A lathe's tailstock rolls on wheels that sit between pairs of upright side plates. Design the plate, six a year.

Datum: the front of the faceplate, positive toward the rear, and the top of the guideway.
- Wheel pins, 60 mm, at -300 and +1,170, 125 up. A wheel carries up to 50 kN, shared by the two plates beside it.
- Two cross plates, from 330 to 350 and from 810 to 830, come down over this plate in notches that end 680 up. They carry the spindle.
- On the outer plate of a pair, a wall stands on the top edge between them.
- The rear end is also a stop: after 35 of float it must meet a deck edge that lies at 1,365, from 10 to 30 up.
- The faceplate turns above the front part and leaves 900 clear.
- A scraper pushes flux and slag off the guideway ahead.

The plate is a beam that brings the spindle's load from the cross plates out to the wheels, so it is deepest between them and tapers to both ends. It is cut by laser from 20 mm S235.

The bottom edge runs 15 above the guideway. The top is 680 up from 330 to 830, where a wall can stand, and slopes down to 320 at both ends. It runs from -460 to 1,330, where the rear end meets the deck after its 35.

The front wheel stands 630 ahead of the first cross plate. Half its load gives 25 kN × 0.63 m = 16 kN m, and the 665 × 20 section there bends at 11 MPa. The pins press on their holes with 25,000 / (60 × 20) = 21 MPa.

The holes are 60.3, so a pin slides through both plates of a pair after welding.

CAD program (build123d, mm):

```python
"""Tail cheek, drawn flat: x runs rearward from the faceplate's front, and y up from the floor, 160 below the top of the guideway."""

from build123d import *

PAD = (120, 500, 30)
SOLE, WEB, WAY = (500, 20), (100, 70), (180, 40)
SOLE_TOP = PAD[2] + SOLE[1]
BED_TOP = SOLE_TOP + WEB[1] + WAY[1]
PLATE_T = 20
TAIL_PLATES_AT = (330, 680, 810)
TAIL_FLOOR = 175
TAIL_SHOULDER = 840
TAIL_NOSE = 480
CHEEK_X = (-460, 1330)
WHEEL_D = 250
WHEEL_XS = (-300, 1170)
PIN_D = 60
PIN_PLAY = 0.3
OILER = (300, 380, 90)
OILER_AT = (625, 600)
LUG_OUT = 20


def row(pitch, count, middle=0):
    return [middle + pitch * (k - (count - 1) / 2) for k in range(count)]


def outline(points):
    area = sum(a[0] * b[1] - b[0] * a[1] for a, b in zip(points, [*points[1:], points[0]]))
    with BuildSketch() as shape:
        Polygon(*(points if area > 0 else points[::-1]), align=None)
    return shape.sketch


def holes(d, points=((0, 0),), face=Plane.XY, depth=None):
    """Holes in the part being built: right through, or to a depth below the face."""
    with Locations(*[face.location * Pos(*p) for p in points]):
        Hole(d / 2, depth)


def lug_points(size):
    """The fixing holes of a box with a lug above and below."""
    return [(0, y) for y in row(size[1] + LUG_OUT, 2)]


CHEEK = [(CHEEK_X[0], TAIL_FLOOR), (CHEEK_X[1], TAIL_FLOOR), (CHEEK_X[1], TAIL_NOSE), (TAIL_PLATES_AT[2] + PLATE_T, TAIL_SHOULDER),
         (TAIL_PLATES_AT[0], TAIL_SHOULDER), (CHEEK_X[0], TAIL_NOSE)]
WHEEL_Z = BED_TOP + WHEEL_D / 2
oiler = False

with BuildPart() as cheek:
    extrude(outline(CHEEK), PLATE_T)
    holes(PIN_D + PIN_PLAY, [(x, WHEEL_Z) for x in WHEEL_XS])
    if oiler:
        holes(6, [(OILER_AT[0], OILER_AT[1] + dz) for _, dz in lug_points(OILER)])

result = cheek.part
```
